The root of a prosthetic thumb leaves a gap in the palm, with a bracket, a link and a cable inside. Close it with something that follows the thumb.

From 14 degrees off straight down, the thumb swings 68 degrees out to its own side about an axis along the hand, 11 mm to the thumb's side of the wrist axis and 18 mm below it, and closes from 40 degrees outward to parallel with that axis, about a pivot 23 mm ahead of the wrist plate's rear face and 9.2 mm out from the swing axis. From 22 to 32 mm beyond that pivot the thumb is a rounded body 23 mm wide and 22.8 mm deep, its inner face 1 mm out from the pivot; a groove at 32.4 mm marks where your part should end. At the other end it lies on the palm's rubber skin and beside the 50 mm wrist plate.

Friction of 0.6 N m holds the swing, and your part must not pull the thumb out of place. Adjusting screws lie underneath, so it has to lift off. -5 to +45 C; 200 a year.

The piece must bend two ways at once and pull well below 0.6 N m, so I make it a pleated rubber sleeve in a soft EPDM, about 30 Shore A. The pull is still to be measured. It is compression-moulded between two halves, on a core that draws out through the wide end.

The general wall is 2 mm, measured across the sleeve; square to the skin it thins to about 1.4 mm where the sleeve flares toward the palm. Six grooves run round it, 0.9 mm deep but only 0.2 mm on the side toward the fingers. They leave about 1.1 mm at their bottoms on the sides, but 1.5 mm in the one next to the cuff and only 0.8 mm on the thumb's side near the palm; there it folds first.

The cuff is moulded 0.7 mm a side smaller than the thumb, in width and in depth, and is stretched on by over 6% round, to grip without a clamp. For that the core's inner face at the cuff lies 1.7 mm out from the pivot, which makes the core 21.4 mm deep against the thumb's 22.8; at 0.4 mm it would be 22.7 mm deep, and the cuff would stretch by only about 3%. A strip 5 mm wide along the middle of that face lies level with the pivot instead: there the link, 3 mm thick, stands 0.8 mm out of the thumb's inner face and slides about 4 mm as the thumb closes, and the cuff should not press on it. With the cuff on the thumb, the strip clears the link by 0.7 mm or more. The wall over the strip is still 2 mm, but 1.1 mm at the cuff's bevelled edge. The cuff ends in the groove, 32.4 mm beyond the pivot. Toward the palm the sleeve widens, most on the thumb's side. Its rim is cut to the palm's own surface and clears the wrist plate by 0.3 mm. A peelable bond holds the rim, which lifts for the screws underneath.

The model, in CadQuery:

```python
"""Gaiter. x runs forward along the wrist axis from the wrist plate's rear face, y to the thumb's side, z to the back of the hand.
It is drawn with the thumb at the start of its swing and 27 degrees outward."""

import math
import cadquery as cq

PALM = [(3, -24.6, 24.6, -24.6, 24.6, (2, 2), 0), (8, -27, 27.5, -26, 25.4, (2.1, 2.1), 1), (18, -33, 35, -25.5, 25, (2.3, 2.6), 3), (30, -36, 39.4, -22.5, 25, (2.5, 3), 5),
        (45, -37.7, 41.6, -18.5, 25.4, (2.6, 3.2), 8), (60, -39, 43, -15, 25.8, (2.7, 3.4), 10), (72, -40, 44, -12.6, 26.2, (2.7, 3.4), 11), (78, -40.3, 44.3, -10, 26.4, (2.7, 3.4), 11), (85, -40.4, 44.4, -4, 26.6, (2.7, 3.4), 11)]
SWING_AT = (11, -18)
SWING_LEAN = 14
THUMB_BASE = (23, 9.2)
THUMB_OUT = 27
# The first row is the cuff's edge, which lies in the thumb's groove
GAITER = [((52.4, 22.9), (40.1, 47), 13.3, 0, 0), ((52.3, 21.8), (38.9, 47.3), 14, 0, 0), ((47.2, 18.4), (32.8, 44.4), 14.2, 0, 0), ((46.2, 18), (31.6, 43), 13.8, 0, 1),
          ((45.2, 17.2), (26, 40.6), 14.2, 0, 1), ((44.7, 16.4), (19, 37.6), 14.6, 0, 0), ((44.5, 15.6), (11.5, 34), 15, 0.5, 1), ((44.6, 14.8), (6, 28.5), 15.4, 1.4, 0),
          ((45, 14), (3, 22), 15.8, 2.8, 1), ((45.6, 13), (2.6, 18), 16.4, 4, 1), ((47, 11.6), (2.4, 15), 17, 5.2, 1), ((50, 8), (0.8, 12.5), 18.6, 6.5, 0),
          ((52.5, 3.5), (0.8, 9), 19.6, 8.2, 0), ((53, -2), (2.4, 3), 20, 9.5, 0), ((53, -8), (5, -6), 20, 8.5, 0), ((50, -14), (9, -14), 20, 3, 0)]
GAITER_WALL, PLEAT, CUFF_GRIP, LINK_STRIP = 2, 0.9, 0.7, 5
PLATE_D = 50


def section(x, y0, y1, z0, z1, n, mid):
    """The outline across x: y0 to y1 wide at height mid, z0 to z1 high. n: 2 is an ellipse, 6 nearly square."""
    y, half, edges = (y0 + y1) / 2, (y1 - y0) / 2, []
    for high, power in zip((z1 - mid, z0 - mid), n if isinstance(n, tuple) else (n, n)):
        turns = [k * math.pi / 400 for k in range(401)]
        rise = [abs(math.sin(t)) ** (2 / power) if 0 < k < 400 else 0 for k, t in enumerate(turns)]
        fine = [cq.Vector(x, y + half * math.copysign(abs(math.cos(t)) ** (2 / power), math.cos(t)), mid + high * r) for t, r in zip(turns, rise)]
        run = [0]
        for a, b in zip(fine, fine[1:]):
            run.append(run[-1] + (b - a).Length)
        points, i = [fine[0]], 0
        for k in range(1, 12):
            s = run[-1] * k / 12
            while run[i + 1] <= s:
                i += 1
            points.append(fine[i] + (fine[i + 1] - fine[i]) * ((s - run[i]) / (run[i + 1] - run[i])))
        points.append(fine[-1])
        ways = [cq.Vector(0, 0, way * high).normalized() * (run[-1] / 12) for way in (1, -1)]
        edges.append(cq.Edge.makeSpline(points, tangents=ways, parameters=list(range(13)), scale=False))
    return cq.Wire.assembleEdges(edges)


def even(rows, count=24):
    """Rows at even steps, on curves that pass through the given ones and never overshoot them."""
    flat = [(*r[:5], *r[5], r[6]) for r in rows]
    steps = [math.hypot(b[0] - a[0], max(abs(v - u) for u, v in zip(a[1:5], b[1:5]))) for a, b in zip(flat, flat[1:])]
    rates = [[(v - u) / h for u, v in zip(a, b)] for a, b, h in zip(flat, flat[1:], steps)]
    slopes = [rates[0], *([2 * p * q / (p + q) if p * q > 0 else 0 for p, q in zip(a, b)] for a, b in zip(rates, rates[1:])), rates[-1]]
    out = []
    for i in range(count):
        s, k = i * sum(steps) / (count - 1), 0
        while k < len(steps) - 1 and s > steps[k]:
            s, k = s - steps[k], k + 1
        t, h = s / steps[k], steps[k]
        r = [(1 + 2 * t) * (1 - t) ** 2 * a + t * (1 - t) ** 2 * h * p + t * t * (3 - 2 * t) * b + t * t * (t - 1) * h * q for a, b, p, q in zip(flat[k], flat[k + 1], slopes[k], slopes[k + 1])]
        out.append((*r[:5], (r[5], r[6]), r[7]))
    return out


def body(rows):
    """A smooth solid along x through rows."""
    return cq.Solid.makeLoft([section(*r) for r in even(rows)])


def at(point, flexion=0):
    return cq.Location((point[0], 0, point[1]), (0, 1, 0), flexion)


def heading(a, b):
    return math.degrees(math.atan2(a[1] - b[1], b[0] - a[0]))


SWING = cq.Location((0, *SWING_AT), (1, 0, 0), 180 + SWING_LEAN)  # z points out from the swing axis


def gaiter_ring(inner, outer, half_width, bulge, sunk=0.0, inner_sunk=None):
    span, middle = math.dist(inner, outer), [(a + b) / 2 for a, b in zip(inner, outer)]
    ring = section(0, sunk - half_width - bulge, half_width - sunk, (sunk if inner_sunk is None else inner_sunk) - span / 2, span / 2 - sunk, 2.5 + bulge / 25, 0)
    return ring.moved(at(middle, heading(inner, outer) + 90))


def gaiter_skin():
    def toward(a, b):
        share = min(0.4, 1.6 / math.dist(a[1], b[1]))
        return *([u + (v - u) * share for u, v in zip(p, q)] for p, q in zip(a[:2], b[:2])), *(u + (v - u) * share for u, v in zip(a[2:4], b[2:4]))

    rings = []
    for k, row in enumerate(GAITER):
        if row[4]:
            rings += [gaiter_ring(*toward(row, GAITER[k - 1])), gaiter_ring(*row[:4], PLEAT, 0.2), gaiter_ring(*toward(row, GAITER[k + 1]))]
        else:
            rings.append(gaiter_ring(*row[:4]))
    return cq.Solid.makeLoft(rings, True).moved(SWING)


def gaiter_room():
    base = at(THUMB_BASE, -THUMB_OUT)
    cuff = [section(x, CUFF_GRIP - 11.5, 11.5 - CUFF_GRIP, 1 + CUFF_GRIP, 23.8 - CUFF_GRIP, 2.5, 12).moved(base) for x in (34, 26)]  # stretched over the thumb's shells
    last = GAITER[-1]
    rings = [gaiter_ring(*row[:4], GAITER_WALL) for row in GAITER[4:-1]] + [gaiter_ring((last[0][0], last[0][1] - 1), (last[1][0], last[1][1] - 1), *last[2:4], GAITER_WALL)]
    return cq.Solid.makeLoft(cuff + rings, True).moved(SWING)


def link_way():
    """The strip along the cuff's inner face that keeps it off the thumb's link."""
    strip = cq.Solid.makeBox(12, LINK_STRIP, 4, cq.Vector(22, -LINK_STRIP / 2, 0))
    return strip.moved(SWING * at(THUMB_BASE, -THUMB_OUT))


# What the gaiter's rim lies against
palm = cq.Workplane(obj=body(PALM))
plate = cq.Workplane("YZ", origin=(-5, 0, 0)).circle((PLATE_D + 0.6) / 2).extrude(9)

result = (
    cq.Workplane(obj=gaiter_skin())
    .cut(cq.Workplane(obj=gaiter_room()))
    .cut(cq.Workplane(obj=link_way()))
    .cut(palm)
    .cut(plate)
)
```
